Design the upper side rail of a generator set's skid. It joins the canopy, the lifting frame and the machine supports to the runner below. x runs from the canopy's front end, z from the ground, depth from the skid's side.
- It stands on a runner 66 mm wide at z = 305; the canopy's walls, 60 mm deep, stand on it at z = 440.
- M8 wall bolts with nuts below: depth 42, x = 160, 600, 850, 1,180, 1,400, 1,860, 2,360, 2,820, 3,030, 3,350, 3,650 and 3,900.
- A lifting post pulls up with 50 kN through three M12 bolts at depth 36, x = 2,050, 2,110 and 2,170. They screw into 25 mm gussets welded inside the rail.
- Six support angles, 230 mm long and 90 mm high, are welded to its inner side.
- The skid is 4,000 mm long. At both ends the rail meets a 5 mm cross plate with a 70 mm top flange; the plates' outer faces are at x = 0 and 4,000.
- 200 a year, for outdoor use.

Much of what fastens to this rail sits inside it, so I make it a channel that is open inward: 135 mm high, with a 70 mm top flange and a 66 mm lower one that matches the runner. The wall bolts' nuts, the support angles and the gussets are all reached through the open side.

It is laser cut and folded from 5 mm S235, with two straight bends, and painted once the skid is welded.

The post's 50 kN divides to both sides of the gussets. Even if the runner below took none of it, the web would see 25,000 / (135 x 5) = 37 N/mm² in shear. Bending does need the runner. With 25 kN spread over the 2,110 mm from the post to the front end, the moment is 25,000 x 1,055 = 26.4 kN m; the rail alone, with a section modulus of 52,000 mm³, would see about 510 N/mm² and yield at 235. Welded along the runner, a 5 mm channel 305 mm high, it shares 285,000 mm³ and the stress at the post is about 93 N/mm². The top flange has only 13.5 mm clearance holes for the M12 bolts, because the threads are in the gussets; the pull therefore doesn't bend the flange. The wall bolts get 9 mm holes.

The top flange is mitred at 45 degrees at both ends, where it meets the flanges of the cross plates.

The part in FreeCAD (millimetres):

```python
"""Near rail."""

import FreeCAD as App
import Part
from FreeCAD import Vector
from math import sqrt

LENGTH = 4000
PLATE = 5  # skid stock
CLEAR = {3: 3.4, 4: 4.5, 5: 5.5, 6: 6.6, 8: 9, 10: 11, 12: 13.5, 16: 17.5, 20: 22}
UP = Vector(0, 0, 1)
AFT = Vector(1, 0, 0)
SKID_TOP, RUNNER_H, RUNNER_W, RAIL_W = 440, 305, 66, 70
BOLT_LINE = 42
FRONT_DOOR_X = 1260
DOOR_W = 740
JAMB, POST_W = 20, 180
POST_X = FRONT_DOOR_X + DOOR_W + JAMB + POST_W / 2
WALL_BOLT_X = (160, 600, 850, 1180, 1400, 1860, 2360, 2820, 3030, 3350, 3650, 3900)  # into skid and roof
POST_BOLT_X = (-60, 0, 60)
POST_BOLT_LINE = 36


def section():
    """The section of the folded strip, in the YZ plane at the rail's front end."""
    zone = 2 * PLATE
    top, bottom = SKID_TOP - zone, RUNNER_H + zone  # heights of the bend centres

    def at(y, z):
        return Vector(PLATE, y, z)

    def line(a, b):
        return Part.LineSegment(at(*a), at(*b)).toShape()

    def bend(a, b, z, radius, side):
        d = radius / sqrt(2)
        return Part.Arc(at(*a), at(zone - d, z + side * d), at(*b)).toShape()

    return Part.Face(Part.Wire([
        line((RAIL_W, SKID_TOP), (zone, SKID_TOP)),
        bend((zone, SKID_TOP), (0, top), top, zone, 1),
        line((0, top), (0, bottom)),
        bend((0, bottom), (zone, RUNNER_H), bottom, zone, -1),
        line((zone, RUNNER_H), (RUNNER_W, RUNNER_H)),
        line((RUNNER_W, RUNNER_H), (RUNNER_W, RUNNER_H + PLATE)),
        line((RUNNER_W, RUNNER_H + PLATE), (zone, RUNNER_H + PLATE)),
        bend((zone, RUNNER_H + PLATE), (PLATE, bottom), bottom, PLATE, -1),
        line((PLATE, bottom), (PLATE, top)),
        bend((PLATE, top), (zone, SKID_TOP - PLATE), top, PLATE, 1),
        line((zone, SKID_TOP - PLATE), (RAIL_W, SKID_TOP - PLATE)),
        line((RAIL_W, SKID_TOP - PLATE), (RAIL_W, SKID_TOP)),
    ]))


def holes(centres, diameter, start, end):
    return [Part.makeCylinder(diameter / 2, end - start, Vector(x, y, start), UP) for x, y in centres]


def rail():
    zone = 2 * PLATE
    body = section().extrude(AFT * (LENGTH - 2 * PLATE))
    cuts = []
    for x, k in ((0, 1), (LENGTH, -1)):
        corners = [(x, 0), (x + k * zone, 0), (x + k * zone, zone), (x + k * RAIL_W, RAIL_W), (x, RAIL_W)]
        wire = Part.makePolygon([Vector(a, b, SKID_TOP - zone) for a, b in corners + corners[:1]])
        cuts.append(Part.Face(wire).extrude(UP * zone))
    cuts += holes([(x, BOLT_LINE) for x in WALL_BOLT_X], CLEAR[8], SKID_TOP - PLATE, SKID_TOP)
    cuts += holes([(POST_X + x, POST_BOLT_LINE) for x in POST_BOLT_X], CLEAR[12], SKID_TOP - PLATE, SKID_TOP)
    for tool in cuts:
        body = body.cut(tool)
    return body.removeSplitter()


result = rail()
Part.show(result)
```
